- Job: the lower end fitting of a crystal puller's lift rope. The seed chuck hangs on it.
- Rope: tungsten, 4 ±0.1 mm, twelve outer strands, 58% metal. Its wires can be spread to 5.2 mm at the cut end.
- Chuck: a cup with a 60° conical seat for a 12 mm ball, centred on the datum. It slips on sideways through an 8 mm slot on the rope side and must hang plumb.
- A loose guide on the rope, with a 4.5 mm bore, must not pass.
- Load: 6,400 N along the rope, with a proof load of 10,440 N cold. At 1,000 °C it carries up to 2,000 N for hours.
- Surroundings: vacuum and argon above molten silicon. Nothing may evaporate or trap gas.
- Number: 3,000 a year.

The fitting must grip tungsten through repeated heating, so expansion matters as much as strength. By 1,000 °C a stainless bore of 3.7 mm would grow about 0.05 mm more than the rope. Molybdenum stays within 0.01 mm. A turned blank is swaged warm onto the rope and polished.

The 12 mm ball lets the chuck hang plumb, and the 7.5 mm shank passes the slot and stops the guide. Its 33.4 mm² carries 6,400 N at 191 MPa, and 312 MPa at proof, against a yield of about 550 MPa cold.

Ending 44 mm from the ball's centre, it grips over 542 mm² and, at a friction of 0.15, needs 79 MPa at 6,400 N and 128 MPa at proof, which the swaging must leave. At the ball the 3.7 mm bore widens to 4 mm, so the spread wires wedge. The other end opens to 4.3 mm on a curve, sparing the loaded strands. A 0.8 mm radius eases the stress between ball and shank. The open bore traps no gas.

The model, in FreeCAD:

```python
"""Pulling head."""

import math
import FreeCAD as App
import Part
from FreeCAD import Vector

ROPE_D = 4
SWAGED_D = 3.7  # mean bore as swaged: the valleys between the strands are full and the rope is squeezed from 58% to 68% metal
HEAD_BALL_D, HEAD_SHANK_D, HEAD_REACH = 12, 7.5, 44  # takes the slotted cup of the seed chuck
TIP_D = 5.6  # flat round the bore
WEDGE_L = 1.5  # the ball closes in a cone behind the rope's spread tip, which backs up the grip
BELL_D, BELL_L = 4.3, 1.2  # rounded mouth where the loaded rope leaves
ROOT_R = 0.8  # between ball and shank
EDGE = 0.2  # chamfer at the end of the shank


def rim(ball_d, d):
    """How far from its centre a ball is d across."""
    return math.sqrt(ball_d**2 - d**2) / 2


ball_d = HEAD_BALL_D
shank_d = HEAD_SHANK_D
reach = HEAD_REACH

tip, bore = -rim(ball_d, TIP_D), SWAGED_D / 2

# the root fillet touches the ball and the shank
root_y = shank_d / 2 + ROOT_R
root = Vector(math.sqrt((ball_d / 2 + ROOT_R)**2 - root_y**2), root_y, 0)
root_start = root * (ball_d / 2 / root.Length)
root_mid = root - (root / root.Length + Vector(0, 1, 0)).normalize() * ROOT_R
root_end = root - Vector(0, ROOT_R, 0)

# the bell leaves the bore at a tangent
bell_rise = BELL_D / 2 - bore
bell_r = (BELL_L**2 + bell_rise**2) / (2 * bell_rise)
bell_a = math.atan2(bell_rise, BELL_L)  # half the angle of the arc
bell_start = Vector(reach - BELL_L, bore, 0)
bell_mid = bell_start + Vector(bell_r * math.sin(bell_a), bell_r * (1 - math.cos(bell_a)), 0)
bell_end = Vector(reach, BELL_D / 2, 0)

tip_edge = Vector(tip, TIP_D / 2, 0)
profile = Part.Wire(
    [
        Part.Arc(tip_edge, Vector(0, ball_d / 2, 0), root_start).toShape(),
        Part.Arc(root_start, root_mid, root_end).toShape(),
    ]
    + Part.makePolygon([
        root_end,
        Vector(reach - EDGE, shank_d / 2, 0),
        Vector(reach, shank_d / 2 - EDGE, 0),
        bell_end,
    ]).Edges
    + [Part.Arc(bell_end, bell_mid, bell_start).toShape()]
    + Part.makePolygon([
        bell_start,
        Vector(tip + WEDGE_L, bore, 0),
        Vector(tip, ROPE_D / 2, 0),
        tip_edge,
    ]).Edges
)
terminal = Part.Face(profile).revolve(Vector(0, 0, 0), Vector(1, 0, 0), 360)

result = terminal
Part.show(result)
```
